We need the case that holds the motor of a joint drive and keeps gear grease out of it. Measure from the joint axis and the gear housing's end face, heights going outward.

- Gear housing: 102 across, six M3 threads on a 95 circle, the first at 30 degrees. Its ring gear, 85 h7, stands 2.0 proud, and the heads of the gear's twelve M4 screws, on a 75 circle, reach height 6.0. A 1.5 mm O-ring lies round the ring gear in a groove 2 wide and 1.2 deep, open at the end face; the motor's case must close it.
- Wave generator: its 25 mm hub turns up to height 7.2; a 16 mm shaft collar follows to 9.7.
- Two sealed 12 x 24 x 6 ball bearings: 9.7 to 21.7. The rotor's cup, 33 bore, turns round them from 12.0 up.
- Stator: 70 across, stack from 14.0 to 24.0, windings from 9.0 to 29.0.
- Cover: seats at 31.7 with a 70 mm spigot and four M3 screws on a 76 circle, the first at 45 degrees.

Phase leads leave at 0 degrees, above the stack. The stator passes on 1.3 N m at most, and the housing runs warm. 160 a year.

Everything here is round and must share one axis, so the housing is turned from 6061, which also draws heat from the stator.

An 85 mm recess fits over the proud ring gear and centres the motor on the gear. A 2 mm wall separates grease from motor, 0.7 mm below the windings. From it rises the bearing tube, 30 mm outside, which clears the rotor's cup by 1.5 mm all round.

The bearings are bonded in a 24.03 mm bore, because warm aluminium would lose a press fit. The stator is bonded too, in a 70.05 mm seat against a 1 mm shoulder. At 1.3 N m that joint is hardly stressed.

The flange is 102 mm across, but the body above it steps in to 85 mm, so the six M3 heads stand beside it. That leaves a wall of about 7.5 mm round the stator, enough for the cover's threads. A notch 12 mm wide, open at the top, lets the leads out.

The part in CadQuery (millimetres):

```python
"""Motor housing. z points outward; z = 0 lies 52.3 below the gear housing's end face."""

import cadquery as cq

LEAD_IN, EDGE = 0.5, 0.3  # chamfers: the flange's outer corners; the bores' mouths and the body's top edge
CLEAR = {2.5: 2.9, 3: 3.4, 4: 4.5, 5: 5.5, 6: 6.6}  # clearance holes
DRIVE_R = 51
ROLLER_B = 13
ROLLER_Z = 6.5
ROLLER_TOP = ROLLER_Z + ROLLER_B
SPLINE_OD = 85
SPLINE_W = 10
CUP_L = 21.8
WAVE_HUB = 25
WAVE_L = 15.2
CUP_Z = ROLLER_TOP + 3
SPLINE_Z = CUP_Z + CUP_L
WAVE_TOP = SPLINE_Z + WAVE_L
SPLIT_Z, SPLIT_PCD, SPLIT_SCREWS = SPLINE_Z + SPLINE_W - 2, 95, 6  # between gear housing and motor housing
STATOR_OD = 70
STACK = 10
WINDING = 5
WALL_Z, WALL_T = SPLINE_Z + SPLINE_W + 4.3, 2  # the wall between grease and motor
STATOR_Z = WALL_Z + WALL_T + 0.7 + WINDING
MOTOR_R = 42.5
MOTOR_TOP = 84
COVER_PCD = 76
COVER_SCREWS = 4
LEAD_SLOT = 12
BALL_OD = 24
BALL_B = 6
BALL_Z = 62
TUBE_R = 15
TUBE_TOP, BALL_SEAT = BALL_Z + 2 * BALL_B, BALL_OD + 0.03  # bonded: warm aluminium would lose a press fit


def broken(points):
    """A lathe profile (r, z); a third number chamfers that corner."""
    out = []
    for a, b, c in zip(points[-1:] + points[:-1], points, points[1:] + points[:1]):
        here = cq.Vector(*b[:2])
        out += [(here + (cq.Vector(*to[:2]) - here).normalized() * b[2]).toTuple()[:2] for to in (a, c)] if len(b) > 2 else [b]
    return out


def turned(points):
    return cq.Workplane("XZ").polyline(broken(points)).close().revolve(360, (0, 0), (0, 1))


MOTOR_ROOM = [(STATOR_OD / 2 - 1, STATOR_Z), (STATOR_OD / 2 - 1, WALL_Z + WALL_T), (TUBE_R + 4, WALL_Z + WALL_T), (TUBE_R + 4, BALL_Z + 1), (TUBE_R, BALL_Z + 1), (TUBE_R, TUBE_TOP),
              (STATOR_OD / 2 + 0.025, TUBE_TOP), (STATOR_OD / 2 + 0.025, STATOR_Z)]  # round the bearing tube; the stator is bonded with 0.05 of play
MOTOR_HOUSING = [(SPLINE_OD / 2, SPLIT_Z, EDGE), (DRIVE_R, SPLIT_Z, LEAD_IN), (DRIVE_R, WALL_Z + WALL_T, LEAD_IN), (MOTOR_R, WALL_Z + WALL_T), (MOTOR_R, MOTOR_TOP, EDGE),
                 (STATOR_OD / 2 + 0.025, MOTOR_TOP, EDGE), (STATOR_OD / 2 + 0.025, TUBE_TOP), (BALL_SEAT / 2, TUBE_TOP, EDGE), (BALL_SEAT / 2, BALL_Z), (BALL_OD / 2 - 1.5, BALL_Z),
                 (BALL_OD / 2 - 1.5, WAVE_TOP + 0.7), (WAVE_HUB / 2 + 1.5, WAVE_TOP + 0.7), (WAVE_HUB / 2 + 1.5, WALL_Z), (SPLINE_OD / 2, WALL_Z)]
SPLIT_START = 180 / SPLIT_SCREWS
COVER_START = 180 / COVER_SCREWS

leads = cq.Workplane("XY", origin=(MOTOR_R - 4, 0, STATOR_Z + STACK + 0.2)).box(16, LEAD_SLOT, 10, centered=(True, True, False))
top = cq.Workplane("XY", origin=(0, 0, MOTOR_TOP))

result = (
    turned(MOTOR_HOUSING)
    .cut(turned(MOTOR_ROOM))
    .cut(leads)  # the phase leads leave here
    .copyWorkplane(top)
    .polarArray(SPLIT_PCD / 2, SPLIT_START, 360, SPLIT_SCREWS)
    .hole(CLEAR[3])
    .copyWorkplane(top)
    .polarArray(COVER_PCD / 2, COVER_START, 360, COVER_SCREWS)
    .hole(3, 9)
)
```
